Eight carbon tubes, 25 mm outside and 23 mm inside, point outward from a drone's hub at 45 degree steps. We need a stop that sets all their inner ends 40 mm from the hub axis, so that the motors land on one circle without a jig.

The stop stands on the hub's lower plate. The tube axes run 15 mm above that plate. Four M3 screws pass through at radius 43.5 mm, 22.5 degrees either side of the fore-and-aft line at both ends, and a 7 mm post presses on the stop round each screw. Motor leads come out of the tube bores toward the middle, where a circle of 60 mm must stay open for wiring.

The tubes are pushed in by hand and then clamped elsewhere, so the load is small. It works outdoors. 1,500 a year.

An octagon gives every tube a flat to butt on, so I make a ring 80 mm across its outer flats and 73 mm across the inner ones. A 3.5 mm band is enough for a hand push, and it leaves the middle open.

Height is the size that matters. The tube's lower wall lies between 2.5 and 3.5 mm above the plate. A ring 4 mm thick with a 0.3 mm edge chamfer meets the whole wall there, yet covers only 0.5 mm of the bore, so the leads pass over it.

The screws fall at four of the octagon's corners, where round ears of 4.5 mm radius give the posts a full seat. The ring is milled from 4 mm 6061 plate in one set-up, so the stock sets the thickness. It is then tumbled and anodised orange.

The model, in CadQuery:

```python
"""Centre ring. The tubes butt against its eight flats, which sets the motor circle."""

import math
import cadquery as cq

ARMS = 8
BETWEEN_ARMS = 180 / ARMS
ROUTED_R = 2                      # corners of routed outlines
M3_HOLE = 3.4
TUBE_START = 40
HUB_CORNER_R = 3
END_WINDOWS = [a + k * BETWEEN_ARMS for a in (90, 270) for k in (-1, 1)]
RING_T, RING_INSIDE, RING_EAR_R, RING_EDGE = 4, 73, 4.5, 0.3
POST_R = 43.5
POST_ANGLES = END_WINDOWS         # beside the fore and aft tubes


def polar(radius, degrees):
    return (radius * math.cos(math.radians(degrees)), radius * math.sin(math.radians(degrees)))


CORNERS = [(2 * k + 1) * BETWEEN_ARMS for k in range(ARMS)]


def corner_radius(across_flats):
    return across_flats / 2 / math.cos(math.radians(BETWEEN_ARMS))


def octagon(across_flats, radius):
    points = [polar(corner_radius(across_flats), a) for a in CORNERS]
    return cq.Workplane("XY").polyline(points).close().extrude(RING_T).edges("|Z").fillet(radius)


def post_holes():
    return [polar(POST_R, a) for a in POST_ANGLES]


# where an ear meets the flats on either side of it
post_x, post_y = polar(POST_R, BETWEEN_ARMS)
ear_start = post_y - math.sqrt(RING_EAR_R**2 - (post_x - TUBE_START) ** 2)
ear_start_r = math.hypot(TUBE_START, ear_start)
ear_half_angle = BETWEEN_ARMS - math.degrees(math.atan2(ear_start, TUBE_START))

plan = cq.Workplane("XY").moveTo(*polar(corner_radius(2 * TUBE_START), CORNERS[0]))
for a in CORNERS[1:]:
    if a in POST_ANGLES:
        plan = plan.lineTo(*polar(ear_start_r, a - ear_half_angle)).threePointArc(
            polar(POST_R + RING_EAR_R, a), polar(ear_start_r, a + ear_half_angle)
        )
    else:
        plan = plan.lineTo(*polar(corner_radius(2 * TUBE_START), a))

ring = (
    plan.close()
    .extrude(RING_T)
    .edges("|Z")
    .fillet(ROUTED_R)
    .cut(octagon(RING_INSIDE, 2 * HUB_CORNER_R))
    .faces(">Z")
    .edges()
    .chamfer(RING_EDGE)
    .faces(">Z")
    .workplane(origin=(0, 0, 0))
    .pushPoints(post_holes())
    .hole(M3_HOLE)
)

result = ring
```
